We need the left side wall of the narrow box at each end of a welded, watertight robot hull; 40 a year. Datum: hull centreline, bulkhead face, hull underside.

- **Bulkhead:** the wall ends here, outer face 104 mm from the centreline.
- **Floor:** top face 3 mm up. Its edge lies at 104 mm for the first 38 mm ahead of the bulkhead, then at 126 mm. From 250 mm ahead it rises 24 mm over 45 mm to the nose plate, whose inner face is 292 mm ahead.
- **Top rim:** its underside slopes from 152 mm up at the bulkhead to 165 mm at the nose.
- **Bearing boss:** 80 mm spigot, 190.15 mm ahead and 54 mm up; its 86 mm collar seats on the outer face at 126 mm.
- **Cross beam:** meets the inside 18 mm ahead of the bulkhead.

The beam pushes with up to 440 N vertically, and the boss with about 670 N the other way. Outdoor use, wet and muddy.

The wall has to join two planes 22 mm apart without leaking. Three flat pieces would add two upright seams, so I bend one 3 mm sheet of 5052-H32 twice, at 38 mm from the bulkhead, with 4 mm inner radii. This alloy bends and welds well.

The laser cuts the outline first. The lower edge follows the floor's inner face up to the nose, and the top edge follows the sloping rim, so every outside joint is a plain seam. The boss gets an 80.3 mm hole, which leaves its spigot 0.3 mm of play and the 86 mm collar a flat seat to be welded round.

The beam's 440 N acts in the wall's own plane, and from the beam to the boss the wall carries the boss's 670 N. Over a height of about 150 mm that is 670 / (150 × 3) = 1.5 MPa of mean shear, so the sheet needs no ribs there. The wall is coated together with the welded hull.

The model, in CadQuery:

```python
"""Box side left."""

import math

import cadquery as cq

SHEET = 3  # hull sheet
AXLE_Z = 108
COG_PITCH = 25
WHEEL_COGS = 24
MAIN_BELT_COGS = 51
CHAIN_PITCH = 9.525
TRANSFER_SPAN = 24 * CHAIN_PITCH - 2.2
MAIN_Y = (MAIN_BELT_COGS - WHEEL_COGS) * COG_PITCH / 4
ROOT_Y = MAIN_Y + TRANSFER_SPAN
FLOOR_Z = 54
BEND_R = 4
TUB_Y = 205
RIM_T = 5
GASKET_GAP = 2
BOX_X, NOSE_Y, NOSE_Z, KNEE_Y = 126, 500, 78, 455
NECK_X = 104
NECK_Y = 243
LID_Y = 510
LID_Z = 228
LID_T = 1.5
LID_SLOPE = 2.5
UNDER_LID = LID_T + GASKET_GAP + RIM_T
BOSS_SPIGOT = (80, 6)


def top_z(y):
    """Height of the box's sloping top at y."""
    slope = math.radians(LID_SLOPE)
    return LID_Z - UNDER_LID / math.cos(slope) - (y + LID_Y) * math.tan(slope)


step = TUB_Y - NECK_Y
side = (
    cq.Workplane("XY")
    .polyline([
        (BOX_X, TUB_Y - NOSE_Y),
        (BOX_X, step),
        (NECK_X, step),
        (NECK_X, 0),
        (NECK_X - SHEET, 0),
        (NECK_X - SHEET, step - SHEET),
        (BOX_X - SHEET, step - SHEET),
        (BOX_X - SHEET, TUB_Y - NOSE_Y),
    ])
    .close()
    .extrude(LID_Z)
)
for x, y, r in [
    (BOX_X, step, BEND_R + SHEET),
    (BOX_X - SHEET, step - SHEET, BEND_R),
    (NECK_X, step, BEND_R),
    (NECK_X - SHEET, step - SHEET, BEND_R + SHEET),
]:
    side = side.edges("|Z").edges(cq.selectors.NearestToPointSelector((x, y, LID_Z / 2))).fillet(r)

# the room inside the bent nose and floor, up to the sloping top
knee = math.atan2(NOSE_Z - FLOOR_Z, NOSE_Y - KNEE_Y)
nose = math.pi / 2 - knee
inside = (
    cq.Workplane("YZ", origin=(0, TUB_Y, -FLOOR_Z))
    .polyline([
        (-NOSE_Y + SHEET, top_z(-NOSE_Y + SHEET)),
        (-NOSE_Y + SHEET, NOSE_Z + SHEET * math.tan(nose / 2)),
        (-KNEE_Y + SHEET * math.tan(knee / 2), FLOOR_Z + SHEET),
        (-TUB_Y, FLOOR_Z + SHEET),
        (-TUB_Y, top_z(-TUB_Y)),
    ])
    .close()
    .extrude(BOX_X + 1)
    .edges("|X and (not >Y) and (not >Z)")
    .fillet(BEND_R)
)

spigot_hole = (
    cq.Workplane("YZ", origin=(BOX_X, TUB_Y - ROOT_Y, AXLE_Z - FLOOR_Z))
    .circle((BOSS_SPIGOT[0] + 0.3) / 2)
    .extrude(-SHEET)
)

result = side.intersect(inside).cut(spigot_hole)
```
